Children will grab this toy dog by its tail and carry it, so the tail must bend without hurting anyone and stay on. It stands on a round boss on the rump, 16.6 mm across, whose flat top leans 22° backward; through the middle of that top runs a vertical 7 mm hole in a wall 1.8 mm thick, open to the inside. The pull is 20 N, rearward and 35° above the horizontal, on a line through the hole's centre. It is used indoors, goes on from above without tools, and 100,000 are made a year.

A stiff tail would poke and snap, so I choose soft TPE, injection moulded. That also settles the fixing: a barb in the same piece, pushed through the hole from above.

The root is 6.9 mm in the 7 mm hole. Just beneath the wall it widens to 9 mm and then tapers over 3.6 mm as a lead-in. The foot is cut to the boss's 22° slope, so it sits flat. Of the 20 N, 20 x sin 35° = 11.5 N pulls upward, on a ledge that leans with the wall; seen from above it measures (9² x cos 22° - 7²) x π / 4 = 20.5 mm². That is about 0.56 MPa, low, but a soft barb can fold before it tears, so the pull has to be tested.

The tail rises at 35°, 45 mm long, up to about 21.5 mm wide. It is a loop: its opening flares toward both faces, so each half of the mould releases it. The parting follows the curved spine.

CAD program (build123d, mm):

```python
"""Tail. The origin is the centre of the boss's top; x runs rearward along the tail, 35 degrees above the horizontal, and y to the dog's right."""

import math
from bisect import bisect
from itertools import accumulate
from build123d import *

WALL = 1.8
DRAFT = 0.7
LEAN = 1.5  # draft of the sculpted skins at their parting lines
PLAY = 0.1
TAIL_AT = (-92, 0, 35)
TAIL_RISE = 35
TAIL_BOSS_TILT = 22
TAIL_ROOT = 7
TAIL_ROWS = ((-5, 6, -8, 0, -4, 2.6, 2.6), (7, 6, -1, 7, 3, 2.6, 2.6), (21, 7, 4, 12, 8, 3, 3), (32, 11, -7, 0, -3, 3, 3),
             (41, 11, -6, 1, -2, 3, 3), (45, 5, -4, 1, -1, 2.4, 2.4))
TAIL_SLOT = ((9, 0), (11, 1.5), (21, 2.5), (32, 4.6), (36.5, 3), (37.5, 0))


def slope(degrees):
    return math.tan(math.radians(degrees))


def polar(r, degrees, centre=(0, 0)):
    return centre[0] + r * math.cos(math.radians(degrees)), centre[1] + r * math.sin(math.radians(degrees))


def both_sides(half):
    """An outline from its half on +y."""
    return [*half, *((p[0], -p[1], *p[2:]) for p in half[::-1] if p[1])]


X = Vector(1, 0, 0)
Z = Vector(0, 0, 1)
TAIL = Location(Plane(TAIL_AT, x_dir=(-X).rotate(Axis.Y, TAIL_RISE), z_dir=Z.rotate(Axis.Y, TAIL_RISE)))
TAIL_SEAT = Location(TAIL_AT, (0, -TAIL_BOSS_TILT, 0))


def peg(d, at, way, length, draft=DRAFT):
    """A round post or hole, d across where it starts, that widens along its way."""
    plane, far = Plane(at, z_dir=way), d / 2 + length * slope(draft)
    return Solid.make_cone(d / 2, far, length, plane) if draft else Solid.make_cylinder(d / 2, length, plane)


def block(x0, x1, y0, y1, z0, z1):
    return Solid.make_box(abs(x1 - x0), abs(y1 - y0), abs(z1 - z0), Plane((min(x0, x1), min(y0, y1), min(z0, z1))))


def blend(rows, t):
    """The row at t (0 to 1) on the smooth curve that the rows steer."""
    k = min(3, len(rows) - 1)
    spans = len(rows) - k
    knots = [0] * k + [i / spans for i in range(spans + 1)] + [1] * k
    first = min(int(t * spans), spans - 1)
    d = list(rows[first:first + k + 1])
    for r in range(1, k + 1):
        for j in range(k, r - 1, -1):
            f = (t - knots[first + j]) / (knots[first + j + k + 1 - r] - knots[first + j])
            d[j] = [a + f * (b - a) for a, b in zip(d[j - 1], d[j])]
    return d[k]


def laid(rows, wall, closed):
    """The rows moved in by a wall, with a tip at each closed end. A room runs past an open end."""
    rows, out = [r if len(r) == 8 else (r[0], -r[1], *r[1:]) for r in rows], []
    for k, r in enumerate(rows):
        a, b = rows[max(k - 1, 0)], rows[min(k + 1, len(rows) - 1)]
        way = (k == 0) - (k == len(rows) - 1)
        shut = way and closed[way < 0]
        steps = [wall * (0.6 if shut else min(math.hypot(1, (b[i] - a[i]) / (b[0] - a[0])), 1.6)) for i in range(1, 5)]
        x, y = r[0] + way * (wall if shut else -abs(wall) / 2), (r[1] + r[2]) / 2
        out.append((min(x, rows[-1][0] - wall - 0.5) if closed[1] and way >= 0 else x, min(r[1] + steps[0], y - 0.5), max(r[2] - steps[1], y + 0.5),
                    min(r[3] + steps[2], r[5] - 0.5), max(r[4] - steps[3], r[5] + 0.5), *r[5:]))
    first, last = ([(r[0], (r[1] + r[2]) / 2, (r[1] + r[2]) / 2, r[5], r[5], *r[5:])] for r in (out[0], out[-1]))
    return first * closed[0] + out + last * closed[1]


def stations(rows, wall, closed):
    """Rows at even steps along a skin."""
    rows = laid(rows, wall, closed)
    t0, t1 = 0.004 * closed[0], 1 - 0.004 * closed[1]
    ts = [t0 + (t1 - t0) * k / 200 for k in range(201)]
    fine = [blend(rows, t) for t in ts]
    run = [0, *accumulate(sum(math.hypot(b[0] - a[0], b[i] - a[i]) for i in range(1, 5)) for a, b in zip(fine, fine[1:]))]
    count = len(rows) * (2 + sum(closed))
    spots = [(min(bisect(run, s := run[-1] * k / count), 200) - 1, s) for k in range(count + 1)]
    return [blend(rows, ts[i] + (ts[i + 1] - ts[i]) * (s - run[i]) / (run[i + 1] - run[i])) for i, s in spots]


def section(row, lean=0.0, lift=0.0):
    x, y0, y1, z0, z1, mid, above, below = row
    points = []
    for k in range(32):
        c, s = polar(1, (k - 7) * 360 / 32)
        n, high = (above, z1 - mid) if s > 0 else (below, mid - z0)
        r = (abs(s) ** n + abs(c) ** n) ** (-1 / n)
        points.append((x, (y0 + y1) / 2 + ((y1 - y0) / 2 - slope(lean) * high * abs(r * s)) * r * c, mid + lift + high * r * s))
    return Wire([Edge.make_spline(points, periodic=True, parameters=list(range(33)))])


def body(rows, wall=0.0, closed=(True, True), lean=LEAN, seam=lambda x: 0):
    """A smooth solid along x; with a wall, the room inside it."""
    return Solid.make_loft([section(r, lean, seam(r[0])) for r in stations(rows, wall, closed)])


def tail_slot():
    """The loop's opening, flared toward both faces."""
    ring = Edge.make_spline([(x, y, 0) for x, y in both_sides(TAIL_SLOT)], periodic=True)
    points = [(ring.position_at(k / 40), ring.tangent_at(k / 40).cross(-Z)) for k in range(40)]
    levels = []
    for lift, flare, follow in ((-16, 1.6, 0), (-5, 1.2, 1), (0, 0, 1), (5, 1.2, 1), (18, 1.6, 0)):
        cut = [p + out * flare + Z * (lift + follow * tail_mid(p.X)) for p, out in points]
        levels.append(Wire([Edge.make_spline(cut, periodic=True, parameters=list(range(41)))]))
    return Solid.make_loft(levels, ruled=True)


def tail_mid(x):
    rows = stations(TAIL_ROWS, 0, (False, True))
    k = min(max(bisect([r[0] for r in rows], x), 1), len(rows) - 1)
    a, b = rows[k - 1], rows[k]
    return a[5] + (b[5] - a[5]) * (x - a[0]) / (b[0] - a[0])


seat = TAIL.inverse() * TAIL_SEAT
with BuildPart() as tail:
    add(body(TAIL_ROWS, closed=(False, True)))
    add(tail_slot(), mode=Mode.SUBTRACT)
    add(seat * block(-20, 20, -20, 20, -20, 0), mode=Mode.SUBTRACT)
    add(TAIL.inverse() * peg(TAIL_ROOT - PLAY, Vector(TAIL_AT) - Z * 4, Z, 5.6, 0))  # barbed root
    add(seat * peg(TAIL_ROOT + 2, (-0.9, 0, -WALL - PLAY / 2), -Z, 3.6, -25))

result = tail.part
```
